Front housing of a right-angle card connector; 200,000 a year. Datum: header floor (y, rearward), first blade column (x), middle row (z); mm.
- Lead 144 upright blades, 0.3 x 0.7, to their springs within 0.07 sideways. Columns 1.9 apart, rows 1.35.
- Each blade has two springs, from y 7.05 to 2.9. The upper reaches 0.7 to one side, the lower to the other, swapping every row.
- Contact plates, 1.8 thick, enter from behind and stop at y 7.7.
- Retain their eight hooks: x 0.15 to 0.7, every 3.8; tops z 7.3, backs y 10.05; they spring down 0.3.
- Fit between header walls 14.0 apart and 8 high. Channels in them take pairs of ribs, up to z 7.5 at x 6.8 to 10.2 and 18.2 to 21.6, and down to z -7.5 at x 3.0 to 6.4 and 22.0 to 25.4, so that it mates one way up.
- Admit a 4.0 post at x -4.8, z -3.0, up to 1 out of line. Pass its 50 N side load to a guide block, whose 4.15 x 4.85 hollow opens at y 10.3, centred x -4.8, z 2.65.
- Lock to that block. Its cheek, x -8.9 to -8.05 and z ±6.1, reaches forward to y 6.5; two catches inside it reach x -6.95, at y 6.85 to 7.8 and z ±3.85 to ±5.85. A retainer 0.3 thick, at x -7.1 and y 7.8 to 8.7, is pressed down behind them through roof and floor.
- Below z -5.6, the card's top face, end by y 9.9; the card's edge is at y 10.15.
- Mating push 60 N; 70 °C; V-0.

The blades' pitch leaves little plastic, so the springs' grooves decide this part. Each needs 0.82 mm to one side. Following the springs' alternation leaves 0.8 mm between columns, save for a short neck at each row; grooves on both sides at one height would leave 0.26 mm.

PPS-GF40 is V-0 and stiff at 70 °C. It is injection moulded and pulled along the mating axis, with funnels formed from the front and cavities from behind.

Funnels of 1.55 x 1.1 mm narrow to throats of 0.44 x 0.86 mm, which hold a blade within 0.07 mm sideways. Webs of 0.25 mm part the rows where they mate; they are the hardest places to fill.

A cross band has its underside at z 7.0, so each hook catches by 0.3 mm. The nose is 13.7 mm high, with sloped edges to enter the header. The lugs by the guide reach z ±7.7 from y 5.7, so the header's walls must end clear of them, to the right of x -2.7.

The post meets a pocket with V-shaped lead-ins, then a 5.0 mm bore mouth. A hollow spigot with a 1.0 mm wall enters the guide block with 0.02 mm a side and hands over the side load.

The model, in CadQuery:

```python
"""Housing."""

import cadquery as cq
from math import radians, tan

COLUMNS, ROWS = 16, 9
COL_PITCH, ROW_PITCH = 1.9, 1.35
PAIRS, PAIR_PITCH = COLUMNS // 2, 2 * COL_PITCH
DRAFT = 0.5
SLOPE = tan(radians(DRAFT))
SHUT_SLOPE = tan(radians(3.5))  # where a mould's halves shut on each other through a window
LEAD_IN, FILLET = 0.15, 0.2
FIT, SLIP = 0.02, 0.05  # each side: the housing bears on the guide block before it bears on a wafer
PLAY = 0.1
STEP_Y = 9.9
LEFT = -8.6
RIGHT = (COLUMNS - 1) * COL_PITCH + 1.2
FACE_Z, NOSE_Z, NOSE_LEAD = 6.2, 6.85, 1.1
BAND_FRONT, BAND_CREST, BAND_REAR = 8.7, 10.2, 12.7
BAND_STEP_Z, BAND_Z, FOOT_FLAT = 7.1, 7.85, 0.4
MOUTH = (1.55, 1.1)
THROAT, MOUTH_DEPTH, FRONT_WALL = (0.44, 0.86), 0.6, 2.0
CHANNEL_X, CHANNEL_Z = 0.28, 6.0  # half the channel that a column's blades stand in
CELL_X, CELL_LAP = 0.82, 0.03  # the beams' grooves lie left and right of it in turn, which keeps the walls 0.8 thick
ROW_WALL, ROW_WALL_Y = 0.25, 4.8  # walls part the rows where they mate
RAMP_X, RAMP_Y = 0.5, 7.1  # ramps gather the beams' tips as the wafers go in
STOP_Y = 7.7  # the wafers stop on the walls between the channels
RIB_X, RIB_Z, RIB_LEAD = ((-0.8, 0.2), (1.6, 2.6)), 7.5, 0.9
TOP_RIB_PAIRS, BOTTOM_RIB_PAIRS = (2, 5), (1, 6)
GROOVE_Z, GROOVE_FORK, GROOVE_END = 6.55, 5.8, 7.1
LATCH_X, SIDE_GROOVE_X = (0.05, 0.8), (1.1, 1.7)
GUIDE_X, GUIDE_HALF_W, GUIDE_HALF_H, GUIDE_FLOOR = -4.8, 2.85, 5.6, 5.7
GUIDE_LEAD, VEE_END, VEE_Y = 0.5, 0.6, 4.7
LIP_STEP, LIP_Y = 0.3, 1.2
NOTCH_MOUTH, NOTCH_END, NOTCH_Y = 5.0, 1.1, 3.3
BORE_Z, BORE_D, BORE_MOUTH_D = -3.0, 4.2, 5.0  # for the header's post of 4 x 18.5 with a point of 90 degrees, which bears in the guide block
LUG_X, LUG_Z = (0.7, 2.1), 7.7
SOCKET_Y, SOCKET_Z, SOCKET_RIGHT = 6.85, 5.9, -1.7
SPIGOT_WALL = 1.0
CHEEK_Y, CHEEK_Z, CHEEK_SEAT = 6.4, 6.1, -7.95
ROOF_Z = 6.9
HOLLOW_W, HOLLOW_Y, HOLLOW_Z = 4.0, 19.0, (0.3, 5.0)
KEY_X = -7.1
KEY_T = 0.3
KEY_Y = 7.8


def across(x):
    """Workplane with y and z as its axes; it extrudes to the right."""
    return cq.Workplane("YZ", origin=(x, 0, 0))


def facing(y, x=0, z=0):
    """Workplane with x and z as its axes; it extrudes to the front."""
    return cq.Workplane("XZ", origin=(x, y, z))


def span(y, u, v):
    """A rectangle between two pairs of edges."""
    return facing(y, sum(u) / 2, sum(v) / 2).rect(abs(u[1] - u[0]), abs(v[1] - v[0]))


def drafted(u, v, y, end, draft=DRAFT):
    """A block that stands on a rectangle at y and narrows by the draft towards its end."""
    less = 2 * abs(end - y) * tan(radians(draft))
    return (
        span(y, u, v)
        .workplane(offset=y - end)
        .rect(abs(u[1] - u[0]) - less, abs(v[1] - v[0]) - less)
        .loft()
    )


def copies(body, places):
    """The body at each of the places."""
    return cq.Workplane("XY").pushPoints(places).eachpoint(lambda loc: body.val().moved(loc))


def pair_places(pairs=range(PAIRS)):
    return [(k * PAIR_PITCH, 0, 0) for k in pairs]


def row_z(row):
    return (row - ROWS // 2) * ROW_PITCH


def nose_z(y):
    return NOSE_Z - SLOPE * (BAND_FRONT - y)


def groove_z(y):
    return GROOVE_Z - SLOPE * (BAND_CREST - y)


def window():
    """The way in for one blade: funnel and throat."""
    funnel = facing(0).rect(*MOUTH).workplane(offset=-MOUTH_DEPTH).rect(*THROAT).loft()
    return funnel.union(facing(FRONT_WALL).rect(*THROAT).extrude(FRONT_WALL - MOUTH_DEPTH))


def hand(row):
    """The side, in x, of a row's upper beam. Its lower beam is on the other, beside the upper beam of the row below."""
    return 1 if row % 2 else -1


def cell(row):
    """The groove that a row's upper beam shares with the next row's lower one."""
    z = (max(row_z(row) - CELL_LAP, -CHANNEL_Z), min(row_z(row + 1) + CELL_LAP, CHANNEL_Z))
    return drafted((0, hand(row) * CELL_X), z, STOP_Y, FRONT_WALL)


def channel():
    """The room for one column: nine windows, each with a cell behind it for a blade and two beams."""
    room = drafted((-CHANNEL_X, CHANNEL_X), (-CHANNEL_Z, CHANNEL_Z), STOP_Y, FRONT_WALL)
    for row in range(-1, ROWS):
        room = room.union(cell(row))
    ramps = (
        facing(STOP_Y)
        .rect(2 * RAMP_X, 2 * CHANNEL_Z)
        .workplane(offset=STOP_Y - RAMP_Y)
        .rect(2 * (CHANNEL_X - SLIP), 2 * (CHANNEL_Z - SLOPE * (STOP_Y - RAMP_Y)))
        .loft()
    )
    room = room.union(ramps)
    wall = drafted((-COL_PITCH / 2, COL_PITCH / 2), (-ROW_WALL / 2, ROW_WALL / 2), ROW_WALL_Y, FRONT_WALL, -DRAFT)
    room = room.cut(copies(wall, [(0, 0, row_z(r) + ROW_PITCH / 2) for r in range(ROWS - 1)]))
    return room.union(copies(window(), [(0, 0, row_z(r)) for r in range(ROWS)]))


def hollow(y, less=0, inset=0):
    """Sketches the guide block's upper hollow as it is at y, less so much all round; an inset tightens its corners too."""
    more = 2 * (SLOPE * (HOLLOW_Y - y) - less - inset)
    return (
        cq.Sketch()
        .rect(HOLLOW_W + more, HOLLOW_Z[1] - HOLLOW_Z[0] + more)
        .vertices()
        .fillet(2 * FILLET - inset)
    )


def spigot():
    """It pilots the stack into the housing, and hands the funnel's side load to the guide block."""
    length = BAND_REAR - SOCKET_Y
    inset = SLOPE * length
    mid_z = sum(HOLLOW_Z) / 2
    tube = (
        facing(SOCKET_Y, GUIDE_X, mid_z)
        .placeSketch(
            hollow(SOCKET_Y, FIT),
            hollow(SOCKET_Y, FIT, inset).moved(cq.Location(cq.Vector(0, 0, -length))),
        )
        .loft()
        .faces(">Y")
        .edges()
        .chamfer(2 * LEAD_IN)
    )
    bore = (
        facing(BAND_REAR, GUIDE_X, mid_z)
        .placeSketch(
            hollow(BAND_REAR, FIT + SPIGOT_WALL),
            hollow(BAND_REAR, FIT + SPIGOT_WALL, inset).moved(cq.Location(cq.Vector(0, 0, length))),
        )
        .loft()
    )
    return tube.cut(bore)


def key_slot():
    """The retainer's way through the housing's roof and floor. It is open to the rear, and grows higher that way."""
    back = BAND_CREST - KEY_Y
    return (
        facing(KEY_Y, KEY_X)
        .rect(KEY_T, 2 * nose_z(KEY_Y))
        .workplane(offset=-back)
        .rect(KEY_T + 2 * SLOPE * back, 2 * (nose_z(KEY_Y) + SHUT_SLOPE * back))
        .loft()
    )


def make_housing():
    """The nose that enters the header, the band that catches the wafers, and the guide funnel."""
    nose = [(0, FACE_Z), (NOSE_LEAD, nose_z(NOSE_LEAD)), (BAND_FRONT, NOSE_Z), (BAND_FRONT, BAND_STEP_Z)]
    under_band, rear_draft = ROOF_Z + PLAY, SLOPE * (BAND_REAR - BAND_FRONT)

    # Nose and cross band; the ends are drafted both ways from a land, across which the mould parts
    housing = (
        across(LEFT)
        .polyline([*nose, (BAND_CREST, BAND_Z), (BAND_REAR, BAND_Z), (BAND_REAR, under_band), (BAND_CREST, under_band),
                   (BAND_CREST, CHANNEL_Z), (STEP_Y, CHANNEL_Z), (STEP_Y, -BAND_Z), (STEP_Y - FOOT_FLAT, -BAND_Z),
                   *[(y, -z) for y, z in nose[::-1]]])
        .close()
        .extrude(RIGHT - LEFT + 1)
    )
    plan = (
        cq.Workplane("XY")
        .polyline([(LEFT + LIP_STEP, 0), (LEFT + LIP_STEP, LIP_Y), (LEFT + SLOPE * (CHEEK_Y - LIP_Y), LIP_Y),
                   (LEFT, CHEEK_Y), (LEFT, BAND_FRONT), (LEFT + rear_draft, BAND_REAR),
                   (RIGHT - rear_draft, BAND_REAR), (RIGHT, BAND_FRONT), (RIGHT, CHEEK_Y), (RIGHT - SLOPE * CHEEK_Y, 0)])
        .close()
        .extrude(BAND_Z + 1, both=True)
    )
    housing = housing.intersect(plan)

    # Ribs for the header's channels; the pairs above and below differ, so that it mates one way up
    for side, pairs in ((1, TOP_RIB_PAIRS), (-1, BOTTOM_RIB_PAIRS)):
        for x in RIB_X:
            rib = drafted(x, (side * (FACE_Z - 0.1), side * RIB_Z), STEP_Y, 0)
            housing = housing.union(copies(rib, pair_places(pairs)))
    for side in (1, -1):
        lead = (
            across(0)
            .polyline([(0, side * FACE_Z), (RIB_LEAD, side * RIB_Z), (0, side * RIB_Z)])
            .close()
            .extrude(RIGHT)
        )
        housing = housing.cut(lead)

    # Forked grooves on top; the long fork ends in the band as the catch for a wafer's hook
    for x, end in ((LATCH_X, STOP_Y), (SIDE_GROOVE_X, GROOVE_END), ((LATCH_X[1] - 0.1, SIDE_GROOVE_X[0] + 0.1), GROOVE_FORK)):
        groove = drafted(x, (groove_z(end), BAND_Z + 1), end, 0, -DRAFT)
        housing = housing.cut(copies(groove, pair_places()))
    catch = span(BAND_CREST, LATCH_X, (0, BAND_Z + 1)).extrude(BAND_CREST - STOP_Y)
    housing = housing.cut(copies(catch, pair_places()))

    # Guide pocket, with V-shaped lead-ins in its roof, floor and cheek, and the bore for the post
    pocket = drafted((GUIDE_X - GUIDE_HALF_W, GUIDE_X + GUIDE_HALF_W), (-GUIDE_HALF_H, GUIDE_HALF_H),
                     GUIDE_FLOOR, 0, -DRAFT)
    vee = (
        cq.Workplane("XY", origin=(GUIDE_X, 0, 0))
        .polyline([(-GUIDE_HALF_W, 0), (-VEE_END, VEE_Y), (-VEE_END, GUIDE_FLOOR),
                   (VEE_END, GUIDE_FLOOR), (VEE_END, VEE_Y), (GUIDE_HALF_W, 0)])
        .close()
        .extrude(BAND_Z, both=True)
    )
    guide_lead = (
        cq.Workplane("XY", origin=(GUIDE_X + GUIDE_HALF_W, 0, 0))
        .polyline([(-GUIDE_LEAD, 0), (0, GUIDE_LEAD), (GUIDE_LEAD, 0)])
        .close()
        .extrude(GUIDE_HALF_H, both=True)
    )
    notch = (
        across(LEFT)
        .polyline([(0, NOTCH_MOUTH), (NOTCH_Y, NOTCH_END), (NOTCH_Y, -NOTCH_END), (0, -NOTCH_MOUTH)])
        .close()
        .extrude(GUIDE_X - LEFT)
    )
    housing = (
        housing.cut(pocket).cut(vee).cut(guide_lead).cut(notch)
        .copyWorkplane(facing(GUIDE_FLOOR, GUIDE_X, BORE_Z))
        .cskHole(BORE_D + 2 * SLIP, BORE_MOUTH_D, 90, depth=STOP_Y - GUIDE_FLOOR)
    )

    # Lugs behind the lead-ins, and stops for the retainer beside the left ones
    for x, front in (([GUIDE_X + x for x in LUG_X], GUIDE_FLOOR), ([GUIDE_X - x for x in LUG_X], GUIDE_FLOOR),
                     ((KEY_X - KEY_T, GUIDE_X - LUG_X[0] - 0.1), BAND_FRONT)):
        for side in (1, -1):
            housing = housing.union(drafted(x, (side * FACE_Z, side * LUG_Z), STEP_Y, front))

    # From behind: rooms for the wafers, the block's catches and cheek, and the retainer
    for x, z, floor in (((SOCKET_RIGHT, RIGHT + 1), CHANNEL_Z, STOP_Y),
                        ((LEFT - 1, SOCKET_RIGHT), SOCKET_Z, SOCKET_Y),
                        ((LEFT - 1, CHEEK_SEAT), CHEEK_Z + SLIP, CHEEK_Y)):
        housing = housing.cut(drafted(x, (-z, z), floor, BAND_REAR, -DRAFT))
    housing = housing.cut(key_slot())

    housing = housing.union(spigot())
    return housing.cut(copies(channel(), [(c * COL_PITCH, 0, 0) for c in range(COLUMNS)]))


result = make_housing()
```
